- A cover on the left end of a travelling gantry. It hides an opening in the hood's side wall and the cable chain that comes out through it.
- Datum: outer face of that wall, the beam's middle and the wall's lower edge, which is 792 mm over the floor.
- The opening reaches from 125 to 360 mm back and 93 to 393 mm up. The chain's bend comes out by 37 mm, from 145 to 220 mm back.
- The wall's rear edge is 378 mm back; its top is 448 mm up there. In front it reaches at least 190 mm ahead of the beam's middle, all the way up to that height. It is 2 mm steel.
- Room outward: 110 mm. People walk past, so no sharp corners at hip to chest height.
- It moves with 0.9 g and carries nothing.
- 120 a year.

The chain needs 37 mm and may swing a little, so the cap stands out 85 mm and leaves about 46 mm inside. It runs from 68 to 448 mm up and back to the wall's rear edge, which hides the whole opening. In front it goes on to 187 mm ahead of the beam's middle.

Passers-by decide the shape. Instead of a square box, the outer face gives way to a bevel at the front, one at the rear and one at the top, each taking off 50 x 70 mm, and the front leans back by 10°.

The rear needs its bevel as much as the front. A square rear would miss the brief: its outer lower corner would stand 85 mm proud at 860 mm over the floor, a right angle with only a 3 mm radius. The bevel turns that corner in two blunt bends, of 36° and 54°. It starts 308 mm back, clear of the chain at 220 mm.

At 120 a year a moulded cap would never earn its tool, so all seven faces come from one blank of 1.5 mm DC01 with six bends. The four seams that stay open, at both ends of the top bevel and along the top's front and rear edges, are welded. The underside is open, so dust falls out, and so is the side to the wall, where the cap is welded on. Powder coated.

The model, in CadQuery:

```python
"""Left end cap, drawn where it sits on the gantry: x = 0 is the gantry's middle, y = 0 the beam's middle and z = 0 the floor; y runs to the rear.
The wall's outer face is at x = -1095 and its lower edge at z = 792."""

import math
import cadquery as cq

THIN = 1.5
EDGE_BREAK = 0.3  # of the covers' cut edges
HOOD_X = 1095
MOTOR_COVER_V = (228, 378)
MOTOR_COVER_TOP = 1240
END_CAP_V, END_CAP_RAKE = -120, 10
LEFT_CAP = dict(out=1180, bevel=(50, 70, 70), z=(860, 1240))


def tan(degrees):
    return math.tan(math.radians(degrees))


def flipped(faces):
    return [[(-x, y, z) for x, y, z in reversed(face)] for face in faces]


def shifted(points, offsets, normal):
    """A polygon with each edge moved inward by its offset."""
    inward = [normal.cross((b - a).normalized()) for a, b in zip(points, points[1:] + points[:1])]
    corners = []
    for k, p in enumerate(points):
        m, n, a, b = inward[k - 1], inward[k], offsets[k - 1], offsets[k]
        c = m.dot(n)
        corners.append(p + m * ((a - b * c) / (1 - c * c)) + n * ((b - a * c) / (1 - c * c)))
    return corners


def folded(faces, t):
    """Sheet metal from the outlines of its outer faces, each counterclockwise from outside. Each face is bent off the first earlier one that shares
    an edge with it, at an inner radius of t. Other shared edges are left open for a corner weld.
    Returns the sheet and its cut edges, each as its two ends and the normals of the two faces that meet there."""
    edges = [list(zip(f, f[1:] + f[:1])) for f in faces]
    faces = [[cq.Vector(*p) for p in face] for face in faces]
    out = [(f[1] - f[0]).cross(f[2] - f[1]).normalized() for f in faces]
    trim, bends, placed = [[0] * len(f) for f in faces], [], {0}
    for j in range(1, len(faces)):
        for i in range(j):
            for m, (a, b) in enumerate(edges[i]):
                if (b, a) not in edges[j]:
                    continue
                n = edges[j].index((b, a))
                angle = math.degrees(out[i].getAngle(out[j]))
                if j not in placed:
                    placed.add(j)
                    trim[i][m] = trim[j][n] = 2 * t * tan(angle / 2)
                    bends.append((i, m, j, n, angle))
                else:
                    trim[i][m] = trim[j][n] = t * tan(angle / 2) + 0.15

    flats = [shifted(*face) for face in zip(faces, trim, out)]
    solids = [
        cq.Solid.extrudeLinear(cq.Wire.makePolygon(flat, close=True), [], normal * -t)
        for flat, normal in zip(flats, out)
    ]
    bent = set()
    for i, m, j, n, angle in bends:
        bent |= {(i, m), (j, n)}
        a, b = flats[i][m], flats[i][(m + 1) % len(flats[i])]
        e = (b - a).normalized()
        reach = sorted((flats[j][k % len(flats[j])] - a).dot(e) for k in (n, n + 1))
        a, b = a + e * max(reach[0], 0), a + e * min(reach[1], (b - a).Length)
        root = cq.Wire.makePolygon([a, a - out[i] * t, b - out[i] * t, b], close=True)
        centre = a - out[i] * (2 * t)
        solids.append(cq.Solid.revolve(root, [], angle, centre, centre + e))

    cut = []
    for k, flat in enumerate(flats):
        for m, (a, b) in enumerate(zip(flat, flat[1:] + flat[:1])):
            if (k, m) not in bent:
                side, depth = (b - a).normalized().cross(out[k]), out[k] * t
                cut += [(a, b, out[k], side), (a - depth, b - depth, out[k] * -1, side)]
    return solids[0].fuse(*solids[1:], tol=1e-5).clean(), cut


def break_edges(sheet, cut, size):
    """Breaks a sheet's cut edges on both skins, as brushing the flat blank does. Its bends end in small steps, so each straight edge is bevelled by itself."""
    wedges = []
    for a, b, m, n in cut:
        profile = [
            a + (m * 0.1 - n * 1.1) * size,
            a + (n * 0.1 - m * 1.1) * size,
            a + (m + n) * (0.1 * size),
        ]
        wedges.append(cq.Solid.extrudeLinear(cq.Wire.makePolygon(profile, close=True), [], b - a))
    return sheet.cut(*wedges).clean()


def cap_v(z):
    return END_CAP_V - (MOTOR_COVER_TOP - z) * tan(END_CAP_RAKE)


def end_cap_faces(out, bevel, z):
    (low, top), root, rear = z, HOOD_X, MOTOR_COVER_V[1]
    edge, eave, heel = out - bevel[0], top - bevel[2], rear - bevel[1]  # heel: where the rear bevel starts
    foot, knee = (out, cap_v(low) + bevel[1], low), (out, cap_v(eave) + bevel[1], eave)
    toe, peak = (edge, cap_v(low), low), (edge, cap_v(top), top)
    return [
        [foot, (out, heel, low), (out, heel, eave), knee],
        [foot, knee, peak, toe],
        [toe, peak, (root, cap_v(top), top), (root, cap_v(low), low)],
        [(edge, rear, low), (edge, rear, top), (out, heel, eave), (out, heel, low)],
        [(root, rear, low), (root, rear, top), (edge, rear, top), (edge, rear, low)],
        [knee, (out, heel, eave), (edge, rear, top), peak],
        [peak, (edge, rear, top), (root, rear, top), (root, cap_v(top), top)],
    ]


sheet, cut = folded(flipped(end_cap_faces(**LEFT_CAP)), THIN)
cap = break_edges(sheet, cut, EDGE_BREAK)

result = cq.Workplane(obj=cap)
```
